Design the sliding hub that joins three legs to a light stand's column. Datum: column axis, at hinge level.

- Column tube: 25 mm. The hub slides on it and lands on a stop 13 mm below the datum.
- Legs: 19 mm tubes, 120° apart, on 4 mm rivets at radius 32 mm, ends 6 mm past the rivet. They swing from hanging down, outwards, to 5° off straight up.
- Braces pass outside each hinge, inner faces 27.2 mm apart. Rivet ends stand 0.9 mm proud.
- Lock, midway between two legs: a radial M5 bolt at datum level. Its nut (8 mm across flats) lies 15.7 to 20.4 mm from the axis. The bolt presses a saddle on the tube, 18 mm wide and high, out to radius 15 mm at its sides and 15.5 mm from the axis in its 7.6 mm wide middle, with a lip of that width under the nut reaching 19.5 mm. The saddle enters from the bore.

Each hinge brings 46 N down and 44 N inwards. The bolt may press with 1 kN. Yearly: 20,000.

The legs must swing through nearly half a turn, so each sits in a fork open above, below and outwards. The slot is 19.3 mm wide at mid height and 19.6 mm at the faces. The cheeks are 24.3 mm over their outsides, which leaves room for the rivet ends inside the braces. About 2.4 mm of cheek on each side bears 64 N at about 3 MPa.

I mould it in glass-filled nylon, 26 mm high, parted at mid height with draft both ways. The bore is 25.2 mm in the middle and 25.45 mm at the ends. The nut's slot opens downwards and the pockets for the saddle's sides open upwards, so both form along the mould's pull. The hinge holes and the bolt hole are drilled afterwards, which saves side cores.

Behind the nut a boss leaves 4.3 mm of nylon. At 1 kN the nut presses on it with 1000 / 32, about 31 MPa. The slot's corners are sharp, and they are the limit if someone tightens much harder.

The part in FreeCAD (millimetres):

```python
"""Leg hub."""

import math

import FreeCAD as App
import Part
from FreeCAD import Vector

TUBES = (25, 22, 19, 16)
PLAY = 0.2
HEX = {4: (7, 2.8, 3.2), 5: (8, 3.5, 4.7), 6: (10, 4, 5.2)}  # across flats, head, nut
LEG_D = 19
PIVOT_R, HUB_R, HUB_H, HUB_CHEEK, HUB_LOCK_TURN = 32, 16, 26, 12.1, 60
HUB_BOSS = 25
HUB_NUT = 15.5
SHOE_R = 15
SHOE_W = 18
SHOE_H = 18
PIVOT_HOLE = 4.2


def rounded_rectangle(w, h, r, z, at):
    x, y = w / 2 - r, h / 2 - r
    arcs = []
    for i, (cx, cy) in enumerate([(x, y), (-x, y), (-x, -y), (x, -y)]):
        circle = Part.Circle(Vector(at[0] + cx, at[1] + cy, z), Vector(0, 0, 1), r)
        arcs.append(Part.ArcOfCircle(circle, i * math.pi / 2, (i + 1) * math.pi / 2))
    edges = []
    for arc, following in zip(arcs, arcs[1:] + arcs[:1]):
        edges.append(arc.toShape())
        edges.append(Part.LineSegment(arc.EndPoint, following.StartPoint).toShape())
    return Part.Wire(edges)


def block(w, h, r, z0, z1, at, taper):
    """An outline at z0, drawn out to z1 with draft."""
    inset = abs(z1 - z0) * math.tan(math.radians(taper))
    start = rounded_rectangle(w, h, r, z0, at)
    end = rounded_rectangle(w - 2 * inset, h - 2 * inset, r - inset, z1, at)
    return Part.makeLoft([start, end], True, True)


def boss(d, z0, z1, taper):
    height = abs(z1 - z0)
    inset = height * math.tan(math.radians(taper))
    direction = Vector(0, 0, 1 if z1 > z0 else -1)
    return Part.makeCone(d / 2, d / 2 - inset, height, Vector(0, 0, z0), direction)


def turned(body, angle=HUB_LOCK_TURN):
    return body.rotated(Vector(0, 0, 0), Vector(0, 0, 1), angle)


def lock_slot():
    """Open downward, for the nut and the middle of the shoe."""
    low, wide = -HUB_H / 2, HEX[5][0] + 0.5
    slot = block(5.6, wide, 0.3, low, SHOE_H / 2 + 0.3, (HUB_NUT - 2.3, 0), 0.5)
    slot = slot.fuse(block(8, wide, 0.3, low, 5, (HUB_NUT + 1.2, 0), 0.5))
    return turned(slot.removeSplitter())


def shoe_pockets():
    """Open upward, for the wings of the shoe."""
    high, low, wide = HUB_H / 2, -SHOE_H / 2 - 0.3, SHOE_W / 2 - 3.5
    wings = [
        block(10, wide, 0.3, high, low, (SHOE_R - 4, s * (3.9 + wide / 2)), 0.5)
        .common(boss(2 * SHOE_R + 1, high, low, 0.5))
        for s in (-1, 1)
    ]
    return [turned(wing) for wing in wings]


def leg_hub_moulding():
    """Slides on the base tube; the origin is level with the leg hinges. The forks are open above, so that the legs fold up."""
    high, tip = HUB_H / 2, PIVOT_R + 8
    corner = Part.Face(Part.makePolygon([
        Vector(tip - 5, -20, high),
        Vector(tip, -20, high - 7),
        Vector(tip, -20, high),
        Vector(tip - 5, -20, high),
    ])).extrude(Vector(0, 40, 0))
    fork = (
        block(tip, 2 * HUB_CHEEK + 0.1, 1, 0, high, (tip / 2, 0), 0.6)
        .cut(block(60, LEG_D + 0.6, 2, high, 0, (40, 0), 0.6))
        .cut(corner)
    )
    hub = fork.fuse(turned(fork, 120)).fuse(turned(fork, 240))
    hub = hub.fuse(boss(2 * HUB_R + 0.3, 0, high, 0.6))
    wall = boss(2 * SHOE_R + 7, 0, high, 0.6).common(
        block(20, SHOE_W + 7, 1, 0, high, (SHOE_R, 0), 0.6)
    )
    hub = hub.fuse(turned(wall)).removeSplitter()  # wall round the shoe
    hub = hub.fuse(hub.mirror(Vector(0, 0, 0), Vector(0, 0, 1))).removeSplitter()
    for z in (-high, 8.5):
        hub = hub.fuse(turned(block(10, 15, 1.5, 0, z, (HUB_BOSS - 5, 0), 0.6)))  # boss of the lock knob
    hub = hub.removeSplitter()
    for z in (-high, high):
        hub = hub.cut(boss(TUBES[0] + PLAY + 0.25, z, 0, 0.55))
    for pocket in (lock_slot(), *shoe_pockets()):
        hub = hub.cut(pocket)
    return hub


hub = leg_hub_moulding()

pivot = Part.makeCylinder(PIVOT_HOLE / 2, 40, Vector(PIVOT_R, -20, 0), Vector(0, 1, 0))
for angle in (0, 120, 240):
    hub = hub.cut(turned(pivot, angle))

lock_hole = Part.makeCylinder(2.75, 20, Vector(HUB_NUT - 10, 0, 0), Vector(1, 0, 0))
hub = hub.cut(turned(lock_hole))

result = hub.removeSplitter()
Part.show(result)
```
